What I need is the hub on which one shell of a clamshell grab swings.

Everything is symmetrical about the grab's middle plane. The shell's two arms, 12 mm steel plates, lie from 32 to 44 mm on either side; both have a 60.3 mm hole and are welded to the hub. The head's plates have their inner faces at 58 mm. A 2 mm thrust washer goes between hub and plate on each side, with 0.5 mm play. The hub holds two bronze bushes, each 45 mm outside and 40 mm long, one flush with each end. They run on a 35 mm pin that is greased from its middle.

If a stone blocks this shell, the pivot takes up to 50 kN. The grab works in gritty water. Two per grab, 24 a year.

The washers and their play leave 2 × (58 − 2.5) = 111 mm for the hub's length. With 40 mm for each bush, 31 mm remain between them as a grease chamber.

The outside is 60 mm, to enter the arms with 0.3 mm for the weld. Over a 45 mm bore that leaves a 7.5 mm wall. It is enough because the load hardly bends the tube: each arm's middle is at 38 mm and each bush's at 35.5 mm, nearly in line. Pressed through two 12 mm arms, 50 kN comes to 35 MPa on the hub's outside.

S355 tube matches the strength and welds without preheating. The hub is turned with its bore undersize and bored to 45 mm only after welding, as the weld's heat pulls the seat out of round and the two bushes must line up. The bore is then masked while the shell is painted.

The model, in CadQuery:

```python
"""Shell hub."""

import cadquery as cq

HEAD_Y = 58
HUB_D = 60
HUB_BORE = 45
CHAMFER = 0.5

result = (
    cq.Workplane("XY", origin=(0, 0, 2.5 - HEAD_Y))
    .circle(HUB_D / 2)
    .circle(HUB_BORE / 2)
    .extrude(2 * HEAD_Y - 5)
    .faces("|Z")
    .edges()
    .chamfer(CHAMFER)
)
```
